An operator pushes and steers a stair trolley by this handle. Its two legs slide in holders 395 mm apart, each 90 mm long with plastic liners of 25.4 mm bore. From the holders' middles, the grip bar must be adjustable from 200 to 380 mm above and lie at least 150 mm to the rear. A knob on each holder's inner side locks the leg with a 5.5 mm point, every 50 mm. A cross pin of 5 mm ends the travel. The bar takes two rubber grips 95 mm long and, between them, a console 75 mm wide on two clips 26 mm apart, each locked by a 4.8 mm tapping screw opposite the console. The console leans 27 degrees to the rear from the legs' line; its lead enters the bar through a 13 mm spigot and runs down a leg. The push is up to 300 N; 300 a year, outdoors.

A single bent tube gives legs and bar without a joint that could work loose, and hides the lead. The liners call for 25 mm outside; the wall is 2 mm. Fully out, 150 N a leg on a lever of 386 mm from the holder's end gives 58 N m, or 75 MPa, which 6063-T6 bears well.

Each leg turns 60 degrees to the rear and then runs 202 mm to the bar, so the bar lies 175 mm behind the legs. It stands 189 mm above the holders' middles when in, and 389 mm when out.

All bends have a radius of 55 mm. That leaves 285 mm of straight bar, enough for both grips and the console. The tube is bent soft over a mandrel and then aged.

Five 6 mm index holes lie in each leg's inner wall only, near the neutral axis for a push. The stop pins are pressed through both walls. A 13.5 mm hole admits the lead.

The part in build123d (millimetres):

```python
"""Handle. z runs up the legs and y to the rear; with the bar in, the holders' middles lie at y = 20, z = 631."""

import math
from build123d import *

SIDES = (1, -1)  # left, right
UP = (Align.CENTER, Align.CENTER, Align.MIN)
TIGHT = 0.03
FOLD = 35
RAIL = (20, 40)
PILOT_D = 3.8
HANDLE_X, HANDLE_D, HANDLE_WALL, HANDLE_R = 197.5, 25, 2, 55
HANDLE_S, HANDLE_BEND, HANDLE_RISE = (364, 719), 60, 202
SLEEVE_S = 631
SLEEVE_L = 90
LINER_FLANGE = (32, 1.5)
SLIDE = 200
STOP_PIN = (5, 35)
SPIGOT_HOLE = 13.5
INDEX_PITCH = 50
INDEX_D = 6
CONSOLE_TILT = 28
CLAMP_SCREWS = (26, 42)


def toward(point, angle, length):
    return point[0] + length * math.cos(math.radians(angle)), point[1] + length * math.sin(math.radians(angle))


MID_N = RAIL[1] / 2
STOP_PIN_S = SLEEVE_S - SLEEVE_L / 2 - LINER_FLANGE[1] - SLIDE - STOP_PIN[0] / 2
BAR = toward((MID_N, HANDLE_S[1]), 90 - HANDLE_BEND, HANDLE_RISE)
CONSOLE_TURN = CONSOLE_TILT - (90 - FOLD)


def holes(d, depth, along, *points, sink=0):
    """Holes from these points, countersunk to the diameter sink."""
    with Locations(*[Plane(p, z_dir=along) for p in points]):
        Cylinder(d / 2, depth, align=UP, mode=Mode.SUBTRACT)
        if sink:
            Cone(sink / 2, d / 2, (sink - d) / 2, align=UP, mode=Mode.SUBTRACT)


side = [(MID_N, HANDLE_S[0]), (MID_N, HANDLE_S[1]), BAR]
with BuildPart() as handle:
    with BuildLine():
        FilletPolyline(*[(HANDLE_X, *p) for p in side], *[(-HANDLE_X, *p) for p in side[::-1]], radius=HANDLE_R)
    with BuildSketch(Plane((HANDLE_X, *side[0]))):
        Circle(HANDLE_D / 2)
        Circle(HANDLE_D / 2 - HANDLE_WALL, mode=Mode.SUBTRACT)
    sweep()
    for s in SIDES:
        holes(STOP_PIN[0] - TIGHT, 2 * HANDLE_D, (s, 0, 0), (s * (HANDLE_X - HANDLE_D), MID_N, STOP_PIN_S))
        holes(INDEX_D, HANDLE_D, (-s, 0, 0), *[(s * HANDLE_X, MID_N, SLEEVE_S - out) for out in range(0, SLIDE + 1, INDEX_PITCH)])
        holes(PILOT_D, HANDLE_D, (0, *toward((0, 0), CONSOLE_TURN - 90, 1)), (s * CLAMP_SCREWS[0] / 2, *BAR))  # locks a saddle clip
    holes(SPIGOT_HOLE, HANDLE_D, (0, *toward((0, 0), 90 + CONSOLE_TURN, 1)), (0, *BAR))  # console lead

result = handle.part
```
